A moulded parcel tray is held well forward of its centre, and this part must stiffen it from below and bring the weight of a 5 kg parcel to the steel carrier. With the tray's centre as datum, x forward and y left, the carrier's top spans x 41 to 129 and y -104 to 48, 6 mm below the tray's flat floor. It has M4 nuts for this part at x 54 and 116, y -97, and at x 69 and 101, y 35. Four slightly tapered tray bosses, 10 mm across at their ends, pass down to the carrier at x 54 and 116, y ±35. The tray's ribs are 4 mm deep and can be cut away locally. A parcel may lie as far back as x -80. Annual quantity: 4,000; the robot is lifted by hand, so weight matters.

The 6 mm between carrier and tray sets the thickness, and a flat plate that fills it supports the floor directly. In steel it would weigh nearly three times as much, so I use 6061-T6, laser cut and anodised.

The plate reaches back to x -140, beyond the rearmost load. Three windows turn it into a ladder. They save weight and let the tray keep its full ribs there. The result weighs 23,500 mm² × 6 mm × 2.7 g/cm³, about 0.38 kg.

The weakest section is at the front end of the middle window, x 36, where two rails of 24 and 34 mm remain. A parcel at x -80 gives 49 N × 116 mm over 58 × 6² / 6, or 16 MPa. Deflection matters more than strength.

The screws are countersunk, because the tray's floor lies on top. Holes of 11.5 mm let the tray's bosses pass and stand on the carrier. The corners have 8 mm radii.

The model, in build123d:

```python
"""Tray frame, drawn in its place: x and y from the tray's centre, z up from the ground under the robot."""

from build123d import *

SIDES = (1, -1)  # left, right; x points forward
TRAY_Z = 131
TILT_X = 85
TRAY_SCREWS = [(TILT_X + a * 31, b * 35) for a in SIDES for b in SIDES]
TRAY_SCREW_SINK, TRAY_BOSS_D = 0.3, 10
SINK_D = 8.96  # head of ISO 10642 M4
LADDER_X = (-140, 129)
LADDER_Y = (-104, 56)
LADDER_T = 6
LADDER_R = 8
LADDER_WINDOWS = [((-126, -64), (-86, 30)), ((-46, 36), (-80, 22)), ((66, 104), (-76, 16))]  # from and to in x, and in y
LADDER_SCREWS = [(TILT_X + s * x, y) for x, y in ((31, -97), (16, 35)) for s in SIDES]
LADDER_SINK_D = SINK_D + 2 * TRAY_SCREW_SINK
CARRIER_TOP = TRAY_Z - LADDER_T


def ladder(grow):
    """The tray frame's outline and windows, on top of the carrier."""
    with BuildSketch(Plane.XY.offset(CARRIER_TOP)) as outline:
        for xs, ys, way in [(LADDER_X, LADDER_Y, 1), *((*window, -1) for window in LADDER_WINDOWS)]:
            with Locations((sum(xs) / 2, sum(ys) / 2)):
                RectangleRounded(xs[1] - xs[0] + 2 * way * grow, ys[1] - ys[0] + 2 * way * grow, LADDER_R + way * grow,
                                 mode=Mode.ADD if way > 0 else Mode.SUBTRACT)
    return outline.sketch


with BuildPart() as frame:
    extrude(ladder(0), amount=LADDER_T)
    with Locations(*TRAY_SCREWS):
        Hole(TRAY_BOSS_D / 2 + 0.75)
    with Locations(*[(x, y, TRAY_Z) for x, y in LADDER_SCREWS]):
        CounterSinkHole(4.5 / 2, LADDER_SINK_D / 2, counter_sink_angle=90)

result = frame.part
```
